Left wall, seen from the front, of a crawler's watertight tub; it carries the track frame. Datum: tub middle, y aft, z up from the ground. Outer face 215 from the middle.

- It closes a folded pan whose inside is z = 78 at the floor and y = ±522 at the ends, with 45 degree rakes from z = 78 to 168.
- Hatch seal: seat at z = 260, inwards to 184 from the middle, between y = ±486. M6 screws 200 from the middle, y = ±91, ±273, ±455.
- Track rail outside, M8 with sealing washers, at (y, z): (-278, 112), (-278, 138), (150, 112), (150, 138), (-450, 178), (310, 130), and z = 92 at y = -350, -278, -67, 150, 312.
- Drive bearing carrier at (405, 125): 50 mm spigot, centred by the rail; four M6 on a 66 circle, at 45 degrees.
- Fender flange outside: M6 at z = 244, y = 0, ±182, ±364.
- Load: 441 N upwards, 175 mm outboard.
- 20 a year.

Wall and hatch seat can be one piece if the top edge is folded inwards. That saves a long seam right under the seal. I cut the blank from 3 mm 5052 aluminium, which welds to the pan, and fold a flange 31 mm wide and 971 long. A 3 mm relief at each end of the fold frees the bend and is closed by the weld.

The rest of the outline follows the inside of the pan, so the wall drops in flush with the pan's edge.

The eleven rail holes are 8.6 mm, closer than usual for M8, so that the sealing washers are carried all round. The carrier's hole is 50.5 mm: the rail centres the spigot, and the wall must not fight it.

The hatch and fender holes are 9 mm, for sealed M6 rivet nuts. Those for the fender are countersunk from outside, so that its flange lies flat.

CAD program (CadQuery, mm):

```python
"""Left tub side."""

import math
import cadquery as cq

CLEAR = {2.5: 2.9, 3: 3.4, 4: 4.5, 5: 5.5, 6: 6.6, 8: 9, 10: 11}  # clearance holes, ISO 273 medium
EDGE = 0.5
DECK, CREASE, BELLY = 260, 167, 75  # heights above the tread
TUB_HALF, NOSE = 215, 525  # the tail repeats the nose
RAKE_END = NOSE - (CREASE - BELLY)  # the rake is 45 degrees
SHEET, BEND = 3, 4
WALL_IN, FLOOR = TUB_HALF - SHEET, BELLY + SHEET
OPENING_X, OPENING_Y = 184, 486  # half the opening under the hatch
RELIEF = 3  # of the bends, welded shut with the seams
LIP = 15
FENDER_BOLT_Z = 244
SCREW_X = 200
SCREW_PITCH = 182
SIDE_SCREWS = [(k - 2.5) * SCREW_PITCH for k in range(6)]
FENDER_BOLTS = [(FENDER_BOLT_Z, (k - 2) * SCREW_PITCH) for k in range(5)]  # z, y
RIVET_HOLE = 9
RIVET_SINK = 12
SEALED_HOLE = {8: 8.6, 10: 10.6, 22: 22.2}  # close holes, so that a bolt's seal is carried all round
AXLE_Z = 125
DRIVE_Y = 405
BEAM_YS = (-278, 150)
BEAM_BOLT = 13
SPACERS = [(-450, 178), (310, 130)]
RAIL_BOLTS = [(y, 92) for y in (-350, -278, -67, 150, 312)]  # bolts that hold the inner rail to the wall just above the floor
CARRIER_SPIGOT = 50
CARRIER_PCD = 66


def circle_points(diameter, angles):
    return [(diameter / 2 * math.cos(math.radians(a)), diameter / 2 * math.sin(math.radians(a))) for a in angles]


def shifted(points, by):
    return [(x + by[0], y + by[1]) for x, y in points]


CARRIER_HOLES = circle_points(CARRIER_PCD, (45, 135, 225, 315))
CARRIER_BOLTS = shifted(CARRIER_HOLES, (DRIVE_Y, AXLE_Z))
BEAM_HOLES = [(y, AXLE_Z + s * BEAM_BOLT) for y in BEAM_YS for s in (-1, 1)]

step = SHEET * math.tan(math.radians(22.5))
half = [(NOSE - SHEET, DECK - SHEET), (NOSE - SHEET, CREASE + step), (RAKE_END - step, FLOOR)]
flange_end, bend_start = OPENING_Y - EDGE, DECK - SHEET - BEND

# the wall, drawn on its outer face
wall = (
    cq.Workplane("YZ", origin=(-TUB_HALF, 0, 0))
    .polyline([(-y, z) for y, z in half] + half[::-1])
    .close()
    .extrude(SHEET)
    .edges("|X")
    .fillet(BEND)
    .pushPoints([(0, bend_start + LIP / 2)])
    .rect(2 * flange_end, LIP)
    .cutBlind(SHEET)
    .pushPoints([(s * (flange_end + RELIEF / 2), bend_start + RELIEF) for s in (-1, 1)])
    .slot2D(4 * RELIEF, RELIEF, 90)
    .cutBlind(SHEET)
    .pushPoints([(DRIVE_Y, AXLE_Z)])
    .circle(CARRIER_SPIGOT / 2 + 0.25)
    .cutBlind(SHEET)
    .pushPoints(CARRIER_BOLTS)
    .circle(CLEAR[6] / 2)
    .cutBlind(SHEET)
    .pushPoints(BEAM_HOLES + SPACERS + RAIL_BOLTS)
    .circle(SEALED_HOLE[8] / 2)
    .cutBlind(SHEET)
)

# the bend and the flange under the deck
bend_end = -WALL_IN + BEND
flange = (
    cq.Workplane("XZ")
    .moveTo(-TUB_HALF, bend_start - 1)
    .lineTo(-TUB_HALF, bend_start)
    .tangentArcPoint((bend_end, DECK), relative=False)
    .lineTo(-OPENING_X, DECK)
    .lineTo(-OPENING_X, DECK - SHEET)
    .lineTo(bend_end, DECK - SHEET)
    .tangentArcPoint((-WALL_IN, bend_start), relative=False)
    .lineTo(-WALL_IN, bend_start - 1)
    .close()
    .extrude(flange_end, both=True)
)

result = (
    wall.union(flange)
    .copyWorkplane(cq.Workplane("XY", origin=(0, 0, DECK)))
    .pushPoints([(-SCREW_X, y) for y in SIDE_SCREWS])
    .hole(RIVET_HOLE, SHEET)
    .copyWorkplane(cq.Workplane("ZY", origin=(-TUB_HALF, 0, 0)))
    .pushPoints(FENDER_BOLTS)
    .cskHole(RIVET_HOLE, RIVET_SINK, 90, SHEET)
)
```
